A soft cargo box stands on the deck of a delivery robot, and four low barriers keep it from sliding off, one on each side. That makes forty a year.

Each barrier stands on a flat aluminium deck and is held from below by two M5 screws, 240 mm apart. The screws reach 9 mm above the deck's surface. On the long sides the box's piping comes to 6.5 mm from the line through the screws, and it should not rub.

The full box weighs 13 kg, and the worst case is its whole weight, 130 N, leaning sideways on the top of one barrier. Keep below 100 mm so that the box's handles stay free. People lift the box in and out over it all day with bare hands, in any weather.

Bare hands and rain point to a smooth round rod in 304 stainless steel, polished and with no coating to wear off. An 8 mm rod reaches 4 mm toward the box and leaves 2.5 mm to its piping.

Each rail is one rod bent twice on a 12 mm radius, with its feet 240 mm apart. The top stands 42 mm above the deck, enough to catch the box's lower edge and low enough to lift over.

The feet are drilled and tapped M5, 12 mm deep, so the screws engage by 9 mm and nothing shows above the deck. The straight legs are 26 mm long, so the 15 mm drilling ends below the bend.

The middle of the top is the weak section. With all 130 N there, and no help counted from the legs' stiffness in twist, it sees 130 x 240 / 4 / 50.3 mm³ = 155 MPa, below the 205 MPa or so at which annealed 304 yields. The tapped foot, with 65 N on each leg at 38 mm, sees only 65 x 38 / 43 mm³ = 57 MPa.

The model, in build123d:

```python
"""Guard rail."""

from build123d import *

GUARD_ROD, GUARD_SPAN, GUARD_RISE, GUARD_BEND = 8, 240, 38, 12
TAP_DRILL = {3: 2.5, 4: 3.3, 5: 4.2, 6: 5, 8: 6.8}
SIDES = (1, -1)
Z = Vector(0, 0, 1)


def facing(point, way, across=None):
    """A place whose z points along way."""
    return Plane(Vector(point), x_dir=across, z_dir=way).location


def anticlockwise(points):
    area = sum(a[0] * b[1] - a[1] * b[0] for a, b in zip(points, [*points[1:], points[0]]))
    return points if area > 0 else points[::-1]


def half_section(points):
    """Half the section of a round piece, from (radius, z) points."""
    with BuildSketch(Plane.XZ) as section:
        Polygon(*anticlockwise(points), align=None)
    return section.sketch


def drilled(d, depth, wide=0, wide_depth=0):
    """The room of a blind hole along -z with its drill point, opened to a wider size by a tap or reamer."""
    mouth = [(wide / 2, 0), (wide / 2, -wide_depth), (d / 2, -wide_depth)] if wide else [(d / 2, 0)]
    with BuildPart() as hole:
        revolve(half_section([(0, 0), *mouth, (d / 2, -depth), (0, -depth - 0.3 * d)]), Axis.Z)
    return hole.part


GUARD_TAP, GUARD_DRILL = 12, 15

x = GUARD_SPAN / 2
with BuildPart() as rail:
    with BuildLine(Plane.XZ):
        FilletPolyline((-x, 0), (-x, GUARD_RISE), (x, GUARD_RISE), (x, 0), radius=GUARD_BEND)
    with BuildSketch(), Locations((-x, 0)):
        Circle(GUARD_ROD / 2)
    sweep()
    with Locations(*[facing((s * x, 0, 0), -Z) for s in SIDES]):
        add(drilled(TAP_DRILL[5], GUARD_DRILL, 5, GUARD_TAP), mode=Mode.SUBTRACT)

result = rail.part
```
